- Job: keeps two small ball bearings apart inside the idler wheel of a toothed belt.
- Bearings: type 685, bore 5 mm, inner ring 6.9 mm outside. The facing sides of their inner rings lie 6.5 mm apart.
- Wheel: its shoulders hold the outer rings at the same 6.5 mm. Between them it has a 9.5 mm bore, which turns round this part.
- Axle: 4.99 mm, standing still, passes through the middle.
- Load: the axle's M5 thread clamps rings and spacer together with up to about 1,000 N.
- Environment: indoors, enclosed, no access after assembly.
- Quantity: 600 a year.

The length is the size that matters. If this ring is shorter than the distance between the wheel's shoulders, tightening the axle squeezes the balls; if it is longer, one outer ring can't sit against its shoulder. So it is 6.5 mm long, with square ends.

The bore is 5.1 mm, which slides over the 4.99 mm axle. The outside is 6.8 mm, just inside the 6.9 mm inner rings, so it can't touch anything that turns; the wheel's bore stays 1.35 mm away.

That leaves 15.9 mm² of metal. At 1,000 N the stress is 63 MPa, well within stainless 303. This steel also cuts freely and needs no coating, which would change the length. Each ring is turned, drilled and parted from bar, then tumbled to take the burrs off.

The model, in CadQuery:

```python
"""Idler spacer."""

import cadquery as cq

SPACER_D, SPACER_BORE, SPACER_L = 6.8, 5.1, 6.5


result = (
    cq.Workplane("XY")
    .circle(SPACER_D / 2)
    .circle(SPACER_BORE / 2)
    .extrude(SPACER_L)
)
```
